Three of these conductors leave each sealed vacuum cell, 6,000 a year. Measured from the inner face of the cell's 4.44 mm alumina base, each passes a 0.7 mm hole that widens on the vacuum side to a seat 1.3 mm across and 0.6 mm deep. It is brazed in there, vacuum-tight, with the base upside down. The far end is soldered into a 1 mm hole in a circuit board whose faces lie 18.94 and 20.54 mm from the same datum. A diaphragm lies 0.06 mm from the inner face and bows toward it, so nothing may stand above that face.

The joint must stay tight after cooling from brazing heat, so the metal has to shrink about as much as alumina. Kovar does; copper would shrink more than twice as much and pull away.

Wire of 0.6 mm leaves 0.05 mm all round in the hole for braze. A head, 1.1 mm across and 0.3 mm thick, hangs the pin in the upturned base without a fixture. It rests on the seat's floor and ends 0.3 mm below the inner face, clear of the diaphragm.

With a length of 22 mm the tip stands about 1.8 mm out of the board, enough for a solder fillet. One length serves all three positions. The pin is cut from wire and headed, which wastes almost nothing, and nickel-plated for braze and solder.

CAD program (OpenSCAD, mm):

```openscad
// Lead pin. z = 0 is the head's free face, sunk 0.3 mm into the base from its inner face; +z runs toward the board.

$fn = 96;

PIN_D = 0.6;
PIN_L = 22;
PIN_HEAD_D = 1.1;
PIN_HEAD_H = 0.3;

module pin() {
    cylinder(d = PIN_D, h = PIN_L);
    cylinder(d = PIN_HEAD_D, h = PIN_HEAD_H);
}

pin();
```
